- Two of these guide a displacer in a cryocooler's cylinder and keep its phenolic body off the steel. A separate ring does the sealing.
- The cylinder bore is 89 mm, honed. The displacer is 88.4 mm across, with a groove for each ring, 86 mm in diameter at the bottom and 20.2 mm wide.
- The grooves have no removable side, so the ring has to pass over the full 88.4 mm.
- Under the upper ring lie the ends of two 4 mm pins, which must not be able to come out.
- Motion: 25 mm stroke at 60 rpm, for 18 months between services. The displacer hangs vertically, so the rings only steady it.
- No oil or grease: it would freeze. The gas is clean helium.
- Temperature: from 40 °C down to deep cold, where the ring and the displacer may shrink by different amounts. Only the lower ring gets the deep cold. The upper one sits at the displacer's warm end and stays near room temperature.
- A fitter renews the rings by hand.
- Quantity: 600 a year.

In 18 months the ring slides 47 million × 50 mm, or about 2,400 km, with no lubricant. Bronze-filled PTFE runs dry on steel, and the bronze slows its wear. The ring is turned and then cut through once.

The cut does two jobs. It lets a fitter spring the ring over the 88.4 mm body into its groove. It also opens when the PTFE shrinks more than the displacer, where a closed ring would be stretched tight. It is 2 mm wide at room temperature, too narrow for a 4 mm pin to pass. In deep cold the PTFE shrinks by about 1.3% more than the displacer, which opens the cut by 275 × 0.013 = 3.6 mm, to 5.6 mm, but that is at the lower ring, which covers no pins. At the upper ring, even 0 °C opens it by only about 275 × 0.004 = 1.1 mm, to 3.1 mm, so the pins stay in. Warming from 20 to 40 °C lengthens the ring by only about 275 × 1e-4 × 20 = 0.6 mm, so the cut does not close.

The ring is 86 mm inside and 88.8 mm outside, a wall of 1.4 mm. It stands 0.2 mm proud of the displacer and has 0.1 mm of play to the bore on each side. The ring therefore touches first, and its proud 0.2 mm can wear before the phenolic rubs.

At 20 mm wide it fills its groove with 0.2 mm to spare.

The part in CadQuery (millimetres):

```python
"""Wear ring."""

import cadquery as cq

bore_d = 89
ring_bore, ring_play, wear_ring_w, wear_slit = 86, 0.2, 20, 2


def make_ring(bore, outside, length):
    return (
        cq.Workplane("XY")
        .circle(outside / 2)
        .extrude(length)
        .faces(">Z")
        .workplane()
        .hole(bore)
    )


slit = cq.Workplane("XY").box(
    bore_d, wear_slit, wear_ring_w, centered=(False, True, False)
)

result = make_ring(ring_bore, bore_d - ring_play, wear_ring_w).cut(slit)
```
